The battery and power units of our delivery vehicle lie open to the road from below. Give them a shield. They reach 410 to each side and 444 ahead and behind, where metal trays carry the outermost.

Datum is the middle of the wheelbase on the centreline, at the underside of the two lower frame rails, 168 mm above the ground. The rails run lengthwise, 150 to each side, with M6 threads facing down at 350 ahead, 0 and 350 behind. Frame struts hang below the rails from 451 behind the datum. The body's side walls are 484 out. Keep at least 140 to the ground, screw heads included.

It meets spray, gravel and salt from -10 to 40 °C, but carries nothing. Mechanics take it off from below, lying down, so it should be light. One per vehicle, 100 a year.

A flat sheet covers all but the outermost 20 mm, which the metal trays shield themselves, so I leave out folds and ribs. It is polypropylene, which salt and water don't attack, laser cut at 3 mm. It must be the impact copolymer: the plain homopolymer turns brittle near 0 °C, and gravel would crack it. The sheet is 780 wide and 880 long, weighs about 1.9 kg, and stops 11 mm short of the struts. Its corners have 30 mm radii.

Six 10 mm holes match the threads in the rails. The sides hang 240 mm beyond the screws and droop by about 4 mm under their own weight when new, and by some 15 mm after years of creep. That leaves 150 mm to the ground, which is still enough.

Polypropylene grows by about 0.15 mm per metre and kelvin. Over 350 mm, 30 K makes 1.6 mm. A sheet cut to fit at 20 °C shrinks by that much at -10 °C. Holes of 7 mm have 0.5 mm of play and would lack 1.1 mm, so the end ones would drag on their screws and could tear. All six holes are therefore 10 mm, which gives 2 mm of play. The screw heads barely cover such holes, so washers 18 mm wide go under them. The play has room for the growth in summer too, but where the screws grip the sheet firmly, it may still ripple between them; for a splash shield I accept that.

CAD program (CadQuery, mm):

```python
"""Undertray. Its underside lies on z = 0, so the datum, at the underside of the rails, is at z = 3."""

import cadquery as cq

RAIL_X = 150
UNDERTRAY, UNDERTRAY_T, UNDERTRAY_YS = (780, 880), 3, (-350, 0, 350)

result = (
    cq.Workplane("XY")
    .rect(*UNDERTRAY)
    .extrude(UNDERTRAY_T)
    .edges("|Z")
    .fillet(30)
    .pushPoints([(x, y) for x in (-RAIL_X, RAIL_X) for y in UNDERTRAY_YS])
    .circle(10 / 2)  # play for M6 screws as the sheet shrinks in the cold; washers 18 wide cover it
    .cutThruAll()
)
```
